- Carries the cartoon head of a dressed reception robot; head and neck come off together when the robot is lifted.
- Datum: centre of the torso's top pad, an ellipse 160 wide and 76 deep.
- Two M8 threads, 13.5 mm deep, at x ±66. They otherwise hold lifting eyes.
- Head: a ball Ø310 centred 178 mm above the pad, with a spigot Ø135.4 below it. The spigot's underside is a shallow cone, 19 mm above the pad in the middle and 27 at the edge, which is then rounded to a radius of 8 mm so that it clears the neck where that widens. The head is bonded in.
- A shirt collar, Ø150 inside, surrounds the upper part.
- Loads: head and cap 1.5 kg; a 50 N push at the head's centre.
- Indoors, mostly hidden by clothes.
- At most 100 a year, as few robots are dressed.

Bolts 132 mm apart must stay within reach under a collar of 150, so the neck is narrow below and wide above. It stands on a 7 mm foot, 160 × 104 mm. The post starts at Ø100, which leaves 8 mm between it and the bolts' washers, and a spanner comes in from the side. Above 15 mm it widens to Ø144. Where the wide part overhangs the bolts, 17 mm notches clear heads and washers.

The top bore is Ø136, a 0.3 mm glue gap round the spigot. The rim is bevelled to follow the ball, which rests on it at 41 mm.

A 50 N push makes 50 × 0.178 = 8.9 N m. Tilting over the pad's edge, 38 mm from the bolts, it pulls each bolt with about 120 N, so a 4 mm wall in PA12 is ample. Printing suits the undercut waist and the small number.

The part in CadQuery (millimetres):

```python
"""Neck. Stands on the torso's top pad. A spanner reaches its bolts from the side, so that it comes off with the head."""

import math
import cadquery as cq

WAIST_Z = 730
SHOULDER_AHEAD = 150
CLEAR = {2: 2.4, 2.5: 2.9, 3: 3.4, 4: 4.5, 5: 5.5, 6: 6.6, 8: 9, 12: 14}
WASHER = {4: (9, 4.3, 0.5), 8: (16, 8.4, 1.6), 12: (24, 13, 2.5)}
PLATE = (304, 400, 20)
TOP_PAD = (160, 76)
TOP_Z = 260
EYE_PITCH = 132
HEAD_D = 310
HEAD_Z = 1188
NECK_D = 144
NECK_FOOT_D = 100
NECK_FOOT_T = 7
NECK_T = 4


def turned(profile):
    """A solid of revolution about z, from (r, z) corners."""
    return cq.Workplane("XZ").polyline(profile).close().revolve(360, (0, 0), (0, 1))


EYES = [(s * EYE_PITCH / 2, -SHOULDER_AHEAD) for s in (1, -1)]
TORSO_TOP = PLATE[2] + WAIST_Z + TOP_Z
NECK_TOP = HEAD_Z - math.sqrt(HEAD_D**2 - NECK_D**2) / 2

r, foot, top = NECK_D / 2, NECK_FOOT_D / 2, NECK_TOP - TORSO_TOP
holes = [(x, 0) for x, _ in EYES]

result = (
    cq.Workplane("XY")
    .ellipse(TOP_PAD[0] / 2, foot + 2)
    .extrude(NECK_FOOT_T)
    .union(turned([(foot, NECK_FOOT_T), (foot, 15), (r, 27), (r, top), (r - NECK_T, top - 2), (r - NECK_T, 29), (foot - NECK_T, 17), (foot - NECK_T, NECK_FOOT_T)]))
    .copyWorkplane(cq.Workplane("XY", origin=(0, 0, top)))
    .pushPoints(holes)
    .cboreHole(CLEAR[8], WASHER[8][0] + 1, top - NECK_FOOT_T)
)
```
